- Joins a robot's forearm to its roll shaft and runs in the front bearing of the elbow. It turns ±195° at up to 72 rpm.
- Datum: the forearm's root face, z = 0; the elbow lies toward minus z.
- Forearm: recess 64 mm, 5 mm deep, then a 58 mm bore with room for screw heads; eight M8 screws on a 58 mm radius, in pairs 15° either side of each diagonal.
- Roll shaft: 54 mm outside, 36 mm bore for cables, ends at z = -25, with eight M5 threads on a 45 mm circle.
- Ball bearing 80 x 100 x 10 from z = -36 to -26, pushed forward by a 400 N spring. Oil seal for an 85 mm shaft from -25 to -15.
- The elbow's mouth is 135 mm wide, from -1 to -15.
- Peaks: 3.2 kN on the bearing, in a direction that stays fixed while the hub turns; 67 N m of torque.
- Runs up to 30 K warm. Keep it light. 400 a year.

The load stands still while the hub turns, so a loose inner ring would creep. The bearing seat is therefore 80.02 mm, a press fit, against a shoulder that takes the spring's 400 N. Aluminium grows more than the steel ring, about 80 x 11e-6 x 30 = 0.026 mm when warm, so the grip tightens.

7075 keeps it light and holds threads well. It is turned, with bearing seat, seal land and pilot bore in one chucking so that they run true. Bare, it would fall short on the seal land: it has about 150 HB, and a rubber lip wants at least 30 HRC, near 290 HB, even at this slow 0.3 m/s, or grit under it wears a groove and the seal leaks. The land is therefore turned to 84.95 mm and hard anodised 0.05 mm thick, to about 400 HV, where 30 HRC is some 300. Half of the layer grows outward, which brings the land to 85 mm, and it is then polished to Ra 0.4 µm. The rest of the hub is masked, so that the bearing seat and the threads keep their size. 

The front flange is 132 mm, clear of the mouth by 1.5 mm all round, and 13 mm thick, which gives the M8 threads 1.6 diameters. A 63.96 mm spigot centres the forearm. Behind, a 54 mm bore takes the shaft. Eight M5 screws carry the torque by friction: 67/(0.15 x 8 x 0.0225) = 2.5 kN each. A 36 mm bore continues the cable way.

CAD program (OpenSCAD, mm):

```openscad
/* Roll hub. Takes the forearm's screws. It turns under the forearm's weight, so the nose bearing's inner ring is pressed on it, and grips harder when warm.
The outer ring, whose load stands still, slides, so that the gear unit behind the roll shaft alone locates the forearm; a wave spring holds both rings toward the shoulder with 400 N.
The forearm's root face, the brief's z = 0, lies at z = 165 here; the elbow is toward minus z in both. */

$fn = 192;
eps = 0.01;

CLEAR_5 = 5.5;
FIT = 0.04;
LEAD = 0.5;
HUB_PRESS = 0.02;
ROLL_BEARING = [80, 100, 10];
ROLL_SEAL = [85, 105, 10];
SEAL_COAT = 0.05;  // hard anodising on the seal land alone; half of it grows outward, so the diameter gains as much
ROLL_BEARING_X = 129;
HUB_BACK = 152;
HUB_FACE = 165;
HUB_D = 132;
HUB_PILOT = 64;
HUB_CIRCLE = 45;
HUB_COUNT = 8;
SHAFT_D = 54;
SHAFT_BORE = 36;
SHAFT_END = 140;
NECK_RADIUS = 58;
NECK_TAP = 8;

HUB_SHOULDER = ROLL_BEARING_X + ROLL_BEARING[2];
HUB_END = HUB_FACE + 4;


// A half section (radius, height) with its square outer corners chamfered.
module roll_hub() {
    bearing_r = (ROLL_BEARING[0] + HUB_PRESS) / 2;
    seal_r = (ROLL_SEAL[0] - SEAL_COAT) / 2;
    hub_r = HUB_D / 2;
    pilot_r = (HUB_PILOT - FIT) / 2;
    shaft_r = SHAFT_D / 2;
    bore_r = SHAFT_BORE / 2;

    polygon([
        // bearing seat
        [bearing_r - LEAD, ROLL_BEARING_X],
        [bearing_r, ROLL_BEARING_X + LEAD],
        [bearing_r, HUB_SHOULDER],
        // seal land
        [seal_r - LEAD, HUB_SHOULDER],
        [seal_r, HUB_SHOULDER + LEAD],
        [seal_r, HUB_BACK],
        // flange
        [hub_r - LEAD, HUB_BACK],
        [hub_r, HUB_BACK + LEAD],
        [hub_r, HUB_FACE - LEAD],
        [hub_r - LEAD, HUB_FACE],
        // pilot
        [pilot_r, HUB_FACE],
        [pilot_r, HUB_END - LEAD],
        [pilot_r - LEAD, HUB_END],
        // bore
        [bore_r + LEAD, HUB_END],
        [bore_r, HUB_END - LEAD],
        [bore_r, SHAFT_END + LEAD],
        [bore_r + LEAD, SHAFT_END],
        // shaft seat
        [shaft_r, SHAFT_END],
        [shaft_r, ROLL_BEARING_X + LEAD],
        [shaft_r + LEAD, ROLL_BEARING_X]
    ]);
}


// A hole down from a face at height z.
module drill(z, d, depth) {
    translate([0, 0, z - depth])
        cylinder(d = d, h = depth + eps);
}


module hub_holes() {
    for (k = [0 : HUB_COUNT - 1])
        rotate([0, 0, (k + 0.5) * 360 / HUB_COUNT])
            translate([HUB_CIRCLE / 2, 0, 0])
                drill(HUB_END, CLEAR_5, HUB_FACE + 4.5 - SHAFT_END);
}


module hub_taps() {
    for (quarter = [45, 135, 225, 315], side = [-15, 15])
        rotate([0, 0, quarter + side])
            translate([NECK_RADIUS, 0, 0])
                drill(HUB_FACE, NECK_TAP, HUB_FACE - HUB_BACK + 2.5);
}


difference() {
    rotate_extrude() roll_hub();
    hub_holes();
    hub_taps();
}
```
